A long pinion hangs from a motor's shaft inside a robot's gear case. A ball bearing in the pinion's free end needs a fixed support, which this part provides from the wall opposite.

Measured from the wall's face:

- Hole in the wall: Ø14 H7, blind, 11 mm of full diameter.
- Bearing: bore 12 mm, from 4 to 16 mm out. It arrives with the motor and slides on unseen.
- The bearing must come off again with the motor, while the part stays in the wall.
- Load: 1,060 N across the axis at peak torque, from either side. Take all of it at the bearing's middle.
- Nothing else stands within 30 mm beyond the bearing.
- Greased and enclosed.
- 3,000 a year.

One end has to stay put and the other has to let go, so the pin has two diameters. The shank is 14.03 mm, always tight in its hole. The journal is 11.98 mm, always loose in the bearing.

The shank stands 2 mm out of the wall and the bearing starts at 4 mm, so the step never touches the inner ring. The journal keeps its full size to 16 mm, the bearing's far side. It then tapers by 1 mm in radius over 3 mm, to guide a bearing that nobody can see.

The weakest section is the journal's root: 1,060 N × 8 mm / 169 mm³ = 50 MPa. Quenched and tempered 42CrMo4 bears that many times over and grinds well. The pin is turned from bar, and both diameters are ground in one holding, so that the bearing runs true to the hole.

CAD program (build123d, mm):

```python
"""Pinion pin."""

import math
from collections import namedtuple
from build123d import *

PITCH = {4: 0.7, 5: 0.8, 6: 1, 8: 1.25, 10: 1.5, 12: 1.75, 16: 2, 20: 2.5}
LEAD = 0.5
SLIP = 0.04
SHRINK = 0.03
DRILL_POINT = 140
BACKLASH = 0.06
Pad = namedtuple("Pad", "plane width length top")  # a milled flat
Holes = namedtuple("Holes", "plane spots d depth thread sink reamed pointed spare", defaults=(0, None, False, True, False))
Slot = namedtuple("Slot", "plane width length depth")
Groove = namedtuple("Groove", "plane d width depth")  # for an O-ring of bore d
Turned = namedtuple("Turned", "outside inside grooves threads necks reliefs", defaults=((), (), (), (), ()))
Bearing = namedtuple("Bearing", "bore outside width split")


def polar(r, angle, about=(0, 0)):
    return about[0] + r * math.cos(math.radians(angle)), about[1] + r * math.sin(math.radians(angle))


def oblong(u0, u1, v0, v1, r=0):
    return [(u0, v0, r), (u1, v0, r), (u1, v1, r), (u0, v1, r)]


def square(width, length, r=0):
    return oblong(-width / 2, width / 2, -length / 2, length / 2, r)


def steps(start, *lands, bore=False, lead=LEAD):
    """The outline of a stepped shaft or bore from (diameter, end) of each land, every outer corner chamfered."""
    way, points = -1 if bore else 1, []
    for k, (d, end) in enumerate(lands):
        first = k == 0 or way * (d - lands[k - 1][0]) > 2 * lead
        last = k == len(lands) - 1 or way * (d - lands[k + 1][0]) > 2 * lead
        ramp = 2 if abs(d - lands[k - 1][0]) <= 2 * lead else 0
        points += [(d / 2 - way * lead, start), (d / 2, start + lead)] if first else [(d / 2, start + ramp)]
        points += [(d / 2, end - lead), (d / 2 - way * lead, end)] if last else [(d / 2, end)]
        start = end
    return points


def tapered(points, length, drop):
    """A shaft's outline with a long lead-in at its last end."""
    r, end = points[-2][0], points[-1][1]
    return [*points[:-2], (r, end - math.copysign(length, end - points[0][1])), (r - drop, end)]


BEARINGS = {"6002": Bearing(15, 32, 9, 23), "6005": Bearing(25, 47, 12, 32), "6007": Bearing(35, 62, 14, 48), "6008": Bearing(40, 68, 15, 54),
            "6012": Bearing(60, 95, 18, 77), "6301": Bearing(12, 37, 12, 24), "6802": Bearing(15, 24, 5, 20), "6826": Bearing(130, 165, 18, 147),
            "6910": Bearing(50, 72, 12, 61)}
CIRCLIPS = {15: (14.4, 1.2, 17.9), 25: (23.9, 1.2, 31), 35: (33, 1.5, 42)}
PINION_PIN_D = 14
PINION_PIN_SEAT = 11
PINION_PIN_LANDS = PINION_PIN_D + SHRINK, BEARINGS["6301"].bore - SLIP / 2  # the shank is always tight in its hole, the journal always loose in the bearing
PINION_PIN = Turned(tapered(steps(-PINION_PIN_SEAT, (PINION_PIN_LANDS[0], 2), (PINION_PIN_LANDS[1], 19)), 3, 1))


def outline(corners, plane=Plane.XY):
    """A face through corners (u, v), rounded where a corner has a radius as well."""
    points, marks = [Vector(c[0], c[1]) for c in corners], []
    for k, corner in enumerate(corners):
        here = points[k]
        if len(corner) < 3 or not corner[2]:
            marks.append([here])
            continue
        back, on = (points[k - 1] - here).normalized(), (points[(k + 1) % len(points)] - here).normalized()
        half = math.acos(back.dot(on)) / 2
        leg = corner[2] / math.tan(half)
        marks.append([here + back * leg, here + (back + on).normalized() * (corner[2] / math.sin(half) - corner[2]), here + on * leg])
    if sum(a.cross(b).Z for a, b in zip(points, points[1:] + points[:1])) < 0:
        marks = [mark[::-1] for mark in marks[::-1]]
    edges = []
    for mark, following in zip(marks, marks[1:] + marks[:1]):
        if len(mark) == 3:
            edges.append(Edge.make_three_point_arc(*mark))
        if (following[0] - mark[-1]).length > 1e-6:
            edges.append(Edge.make_line(mark[-1], following[0]))
    return plane * Face(Wire(edges))


def spun(profile, plane=Plane.XY):
    with BuildPart() as body:
        revolve(outline(profile, Plane.XZ), Axis.Z)
    return plane * body.part


def rod(d, plane, start, end):
    return Solid.make_cylinder(d / 2, end - start, plane.offset(start))


def prism(corners, plane, start, end):
    return Solid.extrude(outline(corners, plane.offset(start)), plane.z_dir * (end - start))


def hole_profile(holes):
    """Half section of a drilled hole; threads stand at their major diameter."""
    drill = (holes.d - PITCH[holes.d] if holes.thread else holes.d) / 2
    points = [(0, 0)]
    for d, depth in (holes.sink or (0, 0), (holes.d, holes.thread), (2 * drill, holes.depth)):
        if depth:
            points += [(d / 2, points[-1][1]), (d / 2, -depth)]
    return [*points, (0, -holes.depth - holes.pointed * drill / math.tan(math.radians(DRILL_POINT / 2)))]


def cutter_for(cut):
    """Wide open faces take the face mill, all else an end mill."""
    width = min(cut.width, cut.length) if isinstance(cut, Pad) else (cut.d - cut.inner) / 2 if cut.inner else cut.d
    if isinstance(cut, Pad):
        return 50 if width > 136 or width > 100 and cut.width != cut.length else 20
    return 50 if width >= (50 if cut.inner else 100) and not cut.bottom else 20 if cut.d > 24 else 10


def cut_shapes(cut):
    if isinstance(cut, Pad):
        return [prism(square(cut.width, cut.length, cutter_for(cut) / 2), cut.plane, 0, cut.top)]
    if isinstance(cut, Slot):
        return [prism(square(cut.length, cut.width, cut.width / 2), cut.plane, -cut.depth, 1)]
    r = cut.d / 2
    if isinstance(cut, Groove):
        return [spun(oblong(r, r + cut.width, -cut.depth, 1), cut.plane)]
    if isinstance(cut, Holes):
        profile = hole_profile(cut)
    elif cut.bottom:
        profile = [(0, 0), (r + cut.lead, 0), (r, -cut.lead), (r, cut.bottom), (0, cut.bottom)]
    else:
        profile = oblong(cut.inner / 2, r, 0, cut.top)
    shape = spun(profile)
    return [cut.plane.location * Pos(*spot) * shape for spot in cut.spots]


def machine(cuts):
    """Cuts faces, seats and slots, then holes, into the part that is being built."""
    for cut in cuts:
        if not isinstance(cut, Holes):
            add(cut_shapes(cut), mode=Mode.SUBTRACT, clean=False)
    holes = [shape for cut in cuts if isinstance(cut, Holes) for shape in cut_shapes(cut)]
    if holes:
        add(holes, mode=Mode.SUBTRACT)


def half_section(piece):
    inside = piece.inside or [(0, piece.outside[0][1]), (0, piece.outside[-1][1])]
    return outline([*piece.outside, *inside[::-1]], Plane.XZ)


def groove_section(shaft, at):
    """The groove of a circlip or snap ring."""
    groove, thick, _ = CIRCLIPS[shaft]
    return outline(oblong(groove / 2, shaft, at, at + thick + 0.1), Plane.XZ)


def half_tooth(r, module, teeth):
    """Half the angle that an involute tooth of 20 degrees takes at radius r, in degrees."""
    pressure = math.radians(20)
    here = math.acos(min(1, module * teeth / 2 * math.cos(pressure) / r))
    return math.degrees((math.pi / 2 - BACKLASH) / teeth + math.tan(pressure) - pressure - math.tan(here) + here)


def tooth_gaps(gear):
    """The ring round a spur gear's teeth, which the hob takes away."""
    pitch = gear.module * gear.teeth / 2
    root, tip = pitch - 1.25 * gear.module, pitch + 1.1 * gear.module
    foot = max(root, pitch * math.cos(math.radians(20)))
    edges = []
    for k in range(gear.teeth):
        middle = 360 * k / gear.teeth
        rising, falling = ([polar(r, middle + s * half_tooth(r, gear.module, gear.teeth)) for r in (root, foot, (foot + tip) / 2, tip)] for s in (-1, 1))
        following = polar(root, middle + 360 / gear.teeth - half_tooth(root, gear.module, gear.teeth))
        edges += [Edge.make_three_point_arc(*rising[1:]), Edge.make_line(rising[3], falling[3]), Edge.make_three_point_arc(*falling[1:]), Edge.make_line(falling[0], following)]
        if foot > root:
            edges += [Edge.make_line(*rising[:2]), Edge.make_line(*falling[:2])]
    return Plane.XY.offset(gear.start) * Face(Wire.make_circle(tip + 2), [Wire(edges)])


sizes = PINION_PIN
cuts = ()
spline = None

with BuildPart() as piece:
    revolve(half_section(sizes), Axis.Z)
    for groove in sizes.grooves:
        revolve(groove_section(*groove), Axis.Z, mode=Mode.SUBTRACT)
    for d, start, end in sizes.necks:
        revolve(outline(oblong(d / 2, d, start, end), Plane.XZ), Axis.Z, mode=Mode.SUBTRACT)
    for d, start, end in sizes.reliefs:
        add(rod(d, Plane.XY, start, end), mode=Mode.SUBTRACT)
    machine(cuts)
    if spline:
        extrude(tooth_gaps(spline), spline.end - spline.start, dir=(0, 0, 1), mode=Mode.SUBTRACT)

result = piece.part
```
